Design the upright shaft that carries and turns a doner cone: 900 N downward, 26 N·m in work and 39 N·m at peak, up to 6 rpm. Heights count from the top face of the worm reducer below. The reducer's hollow shaft has an 18 mm bore from +2.5 to -75 mm and takes a 6 × 6 × 40 key centred at -35.5. A 6005 bearing (bore 25) sits at 4 to 16 mm, and a 30205 taper bearing, whose inner ring ends at 51.75, takes the weight. A 35 mm lip seal runs at 54.5 to 61.5. The removable hub rests at 63.5, has a 25 mm bore 12 mm deep, and is driven by a 6 × 40 mm cross pin at 69.5. Hot fat may reach the top end. Yearly need: 200.

Weight should take one path only: from the hub through a 35 mm collar onto the taper bearing's inner ring. The collar's lower face, at 51.75 mm, alone sets the height. The lower end, 17.97 mm in diameter, is free to float in the reducer's bore, so the reducer carries torque and no weight.

The shaft is turned from stainless 304 bar, because fat and washing water reach its top. One 25.015 mm journal, ground, serves both bearings. The collar is also the seal's running surface. Above it a 24.96 mm stub, 11.5 mm high, centres the hub but stops short of the bore's end, so the hub sits on the shoulder.

The keyway is 3.5 mm deep and leaves a 14.5 mm round core. At peak torque that core sees 16 × 39,000 / (π × 14.5³) = 65 MPa of shear, which 304 bears. The cross hole is reamed slightly under 6 mm to grip the pin.

CAD program (CadQuery, mm):

```python
"""Spit shaft."""

import cadquery as cq

SHEET = 1.5
LEAD_IN = 0.5
TIGHT = 0.03
DECK = 250
TUBE = 40
TOP_Z = DECK - SHEET - TUBE / 2
SPIT_PLATE_T = 8
SPIT_PLATE_Z = TOP_Z - TUBE / 2
REDUCER_Z = SPIT_PLATE_Z - SPIT_PLATE_T
SLEEVE_L = 75
TAPER_Z = 236
TAPER_W = 16.25
HUB_Z = 264
HUB_PIN_Z = 270
KEY_Z = 165
SPIT_JOURNAL = 25.015

low, collar, hub, top, c = 1 - SLEEVE_L, TAPER_Z + TAPER_W - REDUCER_Z, HUB_Z - REDUCER_Z, HUB_Z - REDUCER_Z + 11.5, LEAD_IN
end, journal, stub = 9 - 0.015, SPIT_JOURNAL / 2, 12.5 - 0.02

shaft = (
    cq.Workplane("XZ")
    .polyline([
        (0, low), (end - c, low), (end, low + c), (end, 3.5),
        (journal - c, 3.5), (journal, 3.5 + c), (journal, collar),
        (17.5, collar), (17.5, hub - c), (17.5 - c, hub),
        (stub, hub), (stub, top - c), (stub - c, top), (0, top),
    ])
    .close()
    .revolve(360, (0, 0), (0, 1))
)

# DIN 6885 key 6 x 6 x 40
keyway = (
    cq.Workplane(cq.Plane(origin=(9, 0, KEY_Z - REDUCER_Z), xDir=(0, 0, 1), normal=(1, 0, 0)))
    .slot2D(40, 6 - TIGHT)
    .extrude(-3.5)
)
pin_hole = (
    cq.Workplane("XZ", origin=(0, 15, HUB_PIN_Z - REDUCER_Z))
    .circle((6 - TIGHT) / 2)
    .extrude(30)
)

result = shaft.cut(keyway).cut(pin_hole)
```
